A 15 x 15 mm processor on a drone's computer gives off up to 10 W and must stay under 85 °C in air of up to 50 °C. Datum: centre of the processor's top face, with the blower toward +y.
- The blower's outlet is 21.8 mm wide, at y 9, from z 0.6 to 3.8. It delivers about 0.22 l/s against 70 Pa.
- The lid's underside is at z 4.9. Tape 0.1 mm thick, stuck over the fins, keeps the air between them.
- Sockets on both sides leave x ±11.5 free.
- The bond to the processor is 0.1 mm thick. There is no room for clips or screws.
- The aircraft is weighed in grams, so keep it light.
- 300 a year.

With 4.7 mm of height and a small blower, the surface has to come from many thin fins. Skiving cuts them from a strip of aluminium 6063 much thinner than a cutter could mill them. The base is then faced flat for the thin bond, and the part is anodised.

There are 28 fins, 0.2 mm thick, 3.5 mm high and 17 mm long, with gaps of 0.6 mm. They give 28 × 2 × 3.5 × 17 = 3,300 mm² and fill the outlet's 21.8 mm. The base is 0.8 mm thick, so the top stands at z 4.4.

The estimate is 5.2 K/W to outside air: 81 °C at 6 W in 50 °C air. Full load is missed, since 10 W holds only up to about 33 °C. More fins would not cure that, because 10 W warms 0.22 l/s of air by some 41 K. It needs a stronger blower.

The part in CadQuery (millimetres):

```python
"""Heat sink. Skived fins along y. The origin is the middle of the base's underside, at y 0.5, z 0.1 from the brief's datum."""

import cadquery as cq

SINK_FINS, SINK_FIN_T, SINK_PITCH, SINK_FIN_H, SINK_BASE, SINK_L = 28, 0.2, 0.8, 3.5, 0.8, 17
SINK_W = (SINK_FINS - 1) * SINK_PITCH + SINK_FIN_T

sink = (
    cq.Workplane("XY")
    .box(SINK_W, SINK_L, SINK_BASE, centered=(True, True, False))
    .faces(">Z")
    .workplane()
    .rarray(SINK_PITCH, 1, SINK_FINS, 1)
    .rect(SINK_FIN_T, SINK_L)
    .extrude(SINK_FIN_H)
)

result = sink
```
